Four lead-acid batteries, each 353 mm across the track, 175 mm along it, 190 mm high and 22 kg, hang under a locomotive's chassis. Design their tray.

Datum: track centre, mid-length, underside of the two chassis rails. Left and right are those of someone who stands before the locomotive and faces its front. The rails are 45 mm square, centred 202.5 mm left and right, with M8 slots in every face. Axle carriers begin 366 mm fore and aft. Stay within 220 mm below the datum.

Batteries must slide out to the right, one at a time, without lowering the tray. M6 clamps hold each battery's foot, 9 mm beyond both its ends. An electronics box hangs on the left side on M5 studs, at (fore-aft, height) −173/−100, −173/−30, −20/−65 and 274/−65 mm; plus is rearward.

It runs outdoors in dry weather, but a shower may catch it. One a year.

Sliding to the right rules out a wall on that side. The tray is therefore a 4 mm 5052 sheet, laser-cut and folded: a full wall on the left, 60 mm walls at the ends, and two tabs on the right.

The left wall ends in a lip under its rail, held by three M8 screws. Each tab is 54 mm wide and takes two M8 screws in the right rail's outer face. The tabs leave 364 mm between them. The two inner batteries take 351.5 mm and come straight out; the outer two follow through their places.

The batteries weigh 863 N, of which each tab carries about 230 N: under 2 MPa across its screw holes. Its fold works harder, as the batteries end 26 mm inside the tab: 230 N x 26 mm bends the 54 x 4 mm section to about 40 MPa, a fifth of what 5052-H32 yields at. The floor is the soft part, and will sag a few millimetres. Clamps screw into clinch nuts, and powder coat protects it. A battery would cover any drain hole beneath it. The four 10 mm drain holes therefore lie in the gutter along the left wall, 160 mm left of the track centre, at 176 and 320 mm fore and aft, where they clear the batteries by 3 mm, and the clamps too.

The part in build123d (millimetres):

```python
"""Battery tray. A wall on the left, a low one at each end, and two tabs on the right.
x points to the right, y to the rear and z up; z = 0 is the underside of the floor, 206 mm below the brief's datum."""

from build123d import *

P, HALF = 45, 22.5
CLEAR = {3: 3.4, 4: 4.5, 5: 5.5, 6: 6.6, 8: 9, 10: 11, 12: 13}
CHASSIS_Z = 305
CHASSIS_X = 202.5
DOUBLER_BOLTS = (-300, 0, 300)
BATTERY, BATTERY_X, BATTERY_GAP = (353, 175, 190), 24.5, 1.5  # case L5 to EN 50342-2
BATTERY_Y = [(k - 1.5) * (BATTERY[1] + BATTERY_GAP) for k in range(4)]
TRAY_T, TRAY_Z, TRAY_X, TRAY_Y, TRAY_END = 4, 54, CHASSIS_X - HALF, 358, 60
TAB_Y, TAB_TOP, TAB_BOLTS_Y = (182, 236), 300, (195, 223)  # the right side hangs on two tabs, between which the batteries slide out
HOLD_DOWN_BOLT = 9
BIG_CLINCH_HOLE = 8.7
SIDE_BOX_AT = (52, 195)
SIDE_BOX_HOLES = [(225, -35), (225, 35)]
COMPUTER_HOLES = [(-222, 0), (72, 0)]
RIGHT = Vector(1, 0, 0)
UP = Vector(0, 0, 1)
DOWN = -UP
CUT = Mode.SUBTRACT
SIDES = (-1, 1)


def Rod(start, way, d, length, mode=Mode.ADD):
    """A cylinder from a point along a direction, in the part that is being built."""
    add(Solid.make_cylinder(d / 2, length, Plane(start, z_dir=way)), mode=mode)


def Block(x, y, z, radius=0, along=Axis.Z, mode=Mode.ADD):
    """A box between limits in x, y and z; one number stands for that width about the middle. Its edges along one axis may be round."""
    limits = [sorted(v) if isinstance(v, tuple) else (-v / 2, v / 2) for v in (x, y, z)]
    box = Solid.make_box(*(b - a for a, b in limits), Plane(tuple(a for a, _ in limits)))
    add(box.fillet(radius, box.edges().filter_by(along)) if radius else box, mode=mode)


def Flange(a, b, t, legs):
    """Sheet folded on from the edge a-b of a flat that lies on z = 0, to the right of that edge.
    legs: (angle, straight length) of each bend, upward if positive; the inside radius is the thickness."""
    a, b = Vector(a), Vector(b)
    along = (b - a).normalized()
    out, up, here = along.cross(UP), UP, a
    edges = [Edge.make_line(a, a + up * t)]
    for angle, length in legs:
        hinge = Axis(here + up * (2 * t if angle > 0 else -t), -along)
        swung = lambda p, share: hinge.position + (p - hinge.position).rotate(Axis((0, 0, 0), hinge.direction), angle * share)
        end = swung(here, 1)
        new_up = swung(here + up, 1) - end
        out = out.rotate(Axis((0, 0, 0), hinge.direction), angle)
        for skin in (here, here + up * t):
            edges += [Edge.make_three_point_arc(skin, swung(skin, 0.5), swung(skin, 1)), Edge.make_line(swung(skin, 1), swung(skin, 1) + out * length)]
        here, up = end + out * length, new_up
    edges.append(Edge.make_line(here, here + up * t))
    add(Solid.extrude(Face(Wire(edges)), b - a))


def drilled(points, d, z, depth):
    """Holes along z in the part that is being built."""
    for x, y in points:
        Rod((x, y, z), UP, d, depth, CUT)


def on_side_wall(point):
    """A point of the electronics box's own frame, x forward and y up, as (y, z) of the locomotive, whose z = 0 lies 260 mm below the brief's datum."""
    return SIDE_BOX_AT[0] - point[0], SIDE_BOX_AT[1] + point[1]


TRAY_BOLTS = [(-CHASSIS_X, y) for y in DOUBLER_BOLTS]
TAB_BOLTS = [Vector(CHASSIS_X + HALF, e * y, CHASSIS_Z - HALF) for e in SIDES for y in TAB_BOLTS_Y]
HOLD_DOWN_SPOTS = {s: [(BATTERY_X + s * (BATTERY[0] / 2 + HOLD_DOWN_BOLT), y) for y in BATTERY_Y] for s in SIDES}
TRAY_NUTS = HOLD_DOWN_SPOTS[-1] + HOLD_DOWN_SPOTS[1]
TRAY_STUDS = [on_side_wall(p) for p in SIDE_BOX_HOLES + COMPUTER_HOLES]

t, height = TRAY_T, CHASSIS_Z - P - TRAY_Z
left, right, end = 2 * t - TRAY_X, CHASSIS_X + HALF - t, TRAY_Y - 2 * t
with BuildPart() as tray:
    Block((left, right), 2 * (end - t), (0, t))
    Block((left + t, right), 2 * end, (0, t))
    Flange((left, end - t), (left, t - end), t, [(90, height - 4 * t), (-90, P - 2 * t)])
    for edge in (((left + t, -end), (right, -end)), ((right, end), (left + t, end))):
        Flange(*edge, t, [(90, TRAY_END - 2 * t)])
    for e in SIDES:
        Flange(*[(right, y) for y in sorted(e * y for y in TAB_Y)], t, [(90, TAB_TOP - TRAY_Z - 2 * t)])
    drilled(TRAY_BOLTS, CLEAR[8], height - t, t)
    for bolt in TAB_BOLTS:
        Rod(bolt + DOWN * TRAY_Z, RIGHT, CLEAR[8], t, CUT)
    drilled(TRAY_NUTS, BIG_CLINCH_HOLE, 0, t)
    drilled([(-160, e * y) for e in SIDES for y in (176, 320)], 10, 0, t)  # drains, in the gutter between the batteries and the left wall
    for y, z in TRAY_STUDS:
        Rod((-TRAY_X, y, z - TRAY_Z), RIGHT, 5, t, CUT)

result = tray.part
```
